The cover closes a spring-loaded air cylinder among acid fumes. Zero is its joint with the cylinder, 46 mm square with a 42 mm bore below. The piston's top face stands at -16.5 and must be stopped at -12.5; its 11.8 mm upper rod then ends at -2.5. Two nested springs, 32 × 3 and 23 × 2.2 mm (outside × wire), stand on the piston at -19.5 and must be held to 30 and 29 mm, where they push 320 N together. With air and liquid at 0.5 MPa the whole upward load is 874 N. An M10 × 1 hand screw enters from above on the axis to limit the rod. Four M4 screws on a 35.5 mm square pull 420 N each, through 8 mm washers and 4.25 mm of disc springs; their 7 mm heads must be sunk and capped. The spring room breathes through an Rp1/8 port. Make 10,000 yearly.

The roof decides this piece, because 874 N pushes it up. It is moulded PVDF, 14 mm high, with a roof 3.5 mm thick that blends into the wall at 1.5 mm radius. A pad 1 mm thick and 25.2 mm across stiffens its middle, shortens the inner spring's room to 29 mm and centres the outer spring, whose inside is 26 mm.

A guide 17 mm across hangs down to -12.5 and is the piston's stop. Its lower part is reamed to 12 mm for the rod; above that, 16 mm of M10 thread holds the hand screw, 1.6 diameters.

A 41.8 mm spigot with an O-ring groove keeps fumes out of the joint. The counterbores are 8.4 mm wide and 11.25 mm deep, so heads and disc springs sink 2.5 mm below the top and leave room for a cap. Each washer presses with 420 / 34 = 12 MPa. The corners are cored from below, and the port is formed on a slide and tapped.

CAD program (CadQuery, mm):

```python
"""Cover."""

from math import acos, atan2, cos, hypot, pi, radians, sin, sqrt, tan
import cadquery as cq

DRAFT, DEEP_DRAFT, CORE_DRAFT = 0.5, 0.6, 1  # degrees: walls and bores; deep pockets; other pockets and bosses
SIDE = 46
CORNER_R = 5
SCREW_PITCH = 35.5
PLATE_H, BODY_H, CYLINDER_H, COVER_H = 10, 38, 42, 14
FLOW_Z = 27
WALL = 3
LIFT = 4  # the piston's travel, from -16.5 to -12.5
PLAY = 0.2  # on the diameter, off the shaft
SCREW_HOLE = 4.5
HEAD_DOWN = 6.5
COUNTERBORE_D = 8.4
STACK_PAIRS = 5
STACK_T = 0.4
STACK_CONE = 0.05
WASHER_T = 0.5
STACK_H = STACK_PAIRS * (2 * STACK_T + STACK_CONE)
COUNTERBORE_H = HEAD_DOWN + STACK_H + WASHER_T
SEAT_H = 12.5
PLUG_H = 6
PORT_THREAD = 9.728
PORT_DRILL = 8.6
BOSS_D = 13.6
BOSS_X = 30
VENT_PORT_H = 7
PORT_TAPPED = 9.3
PORT_DEPTH = 10.7
PORT_ORIFICE = 2
PORT_REACH = 14
BORE = 42
ROD_D = 12
LEAD_IN = 1.2
GUIDE_D = 17
DISC_AT = 21
DISC_H = 7
ROD_CHAMFER = 0.6
SPRING_ROOM_D, COVER_ROOF, ROOF_BLEND, SPIGOT_H, GUIDE_L, VENT_PORT_FLOOR = 37.4, 3.5, 1.5, 6, 10.5, 1
ROOF_PAD_D, ROOF_PAD_H = 25.2, 1  # thickens the roof round the guide, seats the inner spring and centres the outer
JOINT_GROOVE_D, JOINT_GROOVE_W, JOINT_GROOVE_AT = 39.6, 2, -3
COVER_CORES = (42.6, 42.8, 0.7, 11)  # square, barrel, tip radius, screw boss
ADJUST_D = 10
CYLINDER_Z = PLATE_H + BODY_H
COVER_Z = CYLINDER_Z + CYLINDER_H
SEAT_Z = FLOW_Z + SEAT_H
PISTON_Z = SEAT_Z + PLUG_H
DISC_TOP = DISC_AT + DISC_H
GUIDE_DOWN = COVER_Z - PISTON_Z - DISC_TOP - LIFT
UP, DOWN = (0, 0, 1), (0, 0, -1)


def lean(height, angle=DRAFT):
    return height * tan(radians(angle))


def up(z):
    return cq.Workplane("XY", origin=(0, 0, z))


def cone(radius, height, angle, start, direction):
    """A round boss or bore that narrows by the angle as it leaves its start."""
    end = radius - lean(height, angle)
    return cq.Workplane(obj=cq.Solid.makeCone(radius, end, height, cq.Vector(start), cq.Vector(direction)))


def drafted(arcs, z, height, angle):
    """A pocket raised from z with its walls leaning in.

    Its outline is a run of tangent arcs, closed by a flat. Each arc is (x, y, radius, start, end), the angles
    being those of the outward normal and the radius negative where the outline is hollow.
    """
    wires = []
    for level, inset in ((z, 0), (z + height, lean(height, angle))):

        def point(x, y, r, a):
            return x + (r - inset) * cos(a), y + (r - inset) * sin(a)

        outline = up(level).moveTo(*point(*arcs[0][:4]))
        for x, y, r, start, end in arcs:
            outline = outline.threePointArc(point(x, y, r, (start + end) / 2), point(x, y, r, end))
        wires.append(outline.close().val())
    return cq.Workplane(obj=cq.Solid.makeLoft(wires, True))


def spring_room(z, height):
    """Spring room, flat behind the port."""
    r = SPRING_ROOM_D / 2
    x = BOSS_X - PORT_DEPTH - VENT_PORT_FLOOR - CORNER_R
    y = sqrt((r - CORNER_R) ** 2 - x**2)
    a = atan2(y, x)
    arcs = [
        (x, y, CORNER_R, 0, a),
        (0, 0, r, a, 2 * pi - a),
        (x, -y, CORNER_R, 2 * pi - a, 2 * pi),
    ]
    return drafted(arcs, z, height, DEEP_DRAFT).faces(">Z").edges().fillet(ROOF_BLEND)


def corner_pockets(side, barrel, tip_r, boss, height):
    """The four corners between a square and a barrel, clear of the screws' bosses."""
    screw = SCREW_PITCH / 2
    from_axis, from_screw = barrel / 2 + tip_r, boss / 2 + tip_r

    # centres of the three tips: flat to barrel, flat to boss, boss to barrel
    x = side / 2 - tip_r
    low_y = sqrt(from_axis**2 - x**2)
    high_y = screw - sqrt(from_screw**2 - (x - screw) ** 2)
    reach = hypot(screw, screw)
    turn = pi / 4 - acos((from_axis**2 - from_screw**2 + reach**2) / (2 * reach * from_axis))
    inner_x, inner_y = from_axis * cos(turn), from_axis * sin(turn)

    boss_start = atan2(screw - high_y, screw - x)
    boss_end = atan2(screw - inner_y, screw - inner_x)
    barrel_start = pi + turn
    barrel_end = pi + atan2(low_y, x)
    arcs = [
        (x, high_y, tip_r, 0, boss_start),
        (screw, screw, -boss / 2, boss_start, boss_end),
        (inner_x, inner_y, tip_r, boss_end, barrel_start),
        (0, 0, -barrel / 2, barrel_start, barrel_end),
        (x, low_y, tip_r, barrel_end, 2 * pi),
    ]
    pocket = drafted(arcs, 0, height, CORE_DRAFT)
    both = (pocket, pocket.mirror("XZ"))
    return [p.rotate((0, 0, 0), (0, 0, 1), 90 * i) for i in range(4) for p in both]


def port_boss(z):
    root = SIDE / 2 - 1
    return cone(BOSS_D / 2, BOSS_X - root, CORE_DRAFT, (root, 0, z), (1, 0, 0))


def port_hole(z):
    face = cq.Plane((BOSS_X, 0, z), (0, 1, 0), (-1, 0, 0))
    return (
        cq.Workplane(face)
        .circle(PORT_THREAD / 2)
        .extrude(PORT_TAPPED)
        .union(cq.Workplane(face).circle(PORT_DRILL / 2).extrude(PORT_DEPTH))
        .union(cq.Workplane(face).circle(PORT_ORIFICE / 2).extrude(PORT_REACH))
    )


def cover_shell():
    spigot, guide, rod, roof = (BORE - PLAY) / 2, GUIDE_D / 2, ROD_D / 2, COVER_H - COVER_ROOF
    cover = (
        up(0)
        .placeSketch(cq.Sketch().rect(SIDE, SIDE).vertices().fillet(CORNER_R))
        .extrude(COVER_H, taper=DRAFT)
        .faces(">Z")
        .edges()
        .fillet(0.4)
    )

    # spigot, with its end chamfered
    spigot_end = spigot - lean(SPIGOT_H)
    cover = cover.union(
        cq.Workplane("XZ")
        .polyline(
            [
                (0, 0),
                (spigot, 0),
                (spigot_end + lean(ROD_CHAMFER), ROD_CHAMFER - SPIGOT_H),
                (spigot_end - ROD_CHAMFER, -SPIGOT_H),
                (0, -SPIGOT_H),
            ]
        )
        .close()
        .revolve(360, (0, 0, 0), (0, 1, 0))
    )
    cover = cover.cut(spring_room(-SPIGOT_H, roof + SPIGOT_H))
    cover = cover.union(cone(ROOF_PAD_D / 2, ROOF_PAD_H, CORE_DRAFT, (0, 0, roof), DOWN))

    # rod guide, with the adjuster's thread above it
    guide_h = roof + GUIDE_DOWN
    cover = (
        cover.union(cone(guide + lean(guide_h, CORE_DRAFT), guide_h, CORE_DRAFT, (0, 0, roof), DOWN))
        .cut(cone(rod + lean(LEAD_IN, 20), LEAD_IN, 20, (0, 0, -GUIDE_DOWN), UP))
        .cut(up(-GUIDE_DOWN).circle(rod).extrude(GUIDE_L))
        .cut(up(-GUIDE_DOWN).circle(ADJUST_D / 2).extrude(GUIDE_DOWN + COVER_H))
    )

    counterbore = cone(COUNTERBORE_D / 2, COUNTERBORE_H, DRAFT, (0, 0, COVER_H), DOWN).val()
    cover = cover.cut(
        up(0).rarray(SCREW_PITCH, SCREW_PITCH, 2, 2).eachpoint(lambda loc: counterbore.moved(loc), True)
    )
    for pocket in corner_pockets(*COVER_CORES, roof):
        cover = cover.cut(pocket)
    cover = cover.cut(up(0).rarray(SCREW_PITCH, SCREW_PITCH, 2, 2).circle(SCREW_HOLE / 2).extrude(COVER_H))
    return cover.union(port_boss(VENT_PORT_H))


cover = cover_shell().cut(port_hole(VENT_PORT_H))

# O-ring groove
cover = cover.cut(
    up(JOINT_GROOVE_AT - JOINT_GROOVE_W / 2)
    .circle(JOINT_GROOVE_D / 2 + WALL)
    .circle(JOINT_GROOVE_D / 2)
    .extrude(JOINT_GROOVE_W)
)

result = cover
```
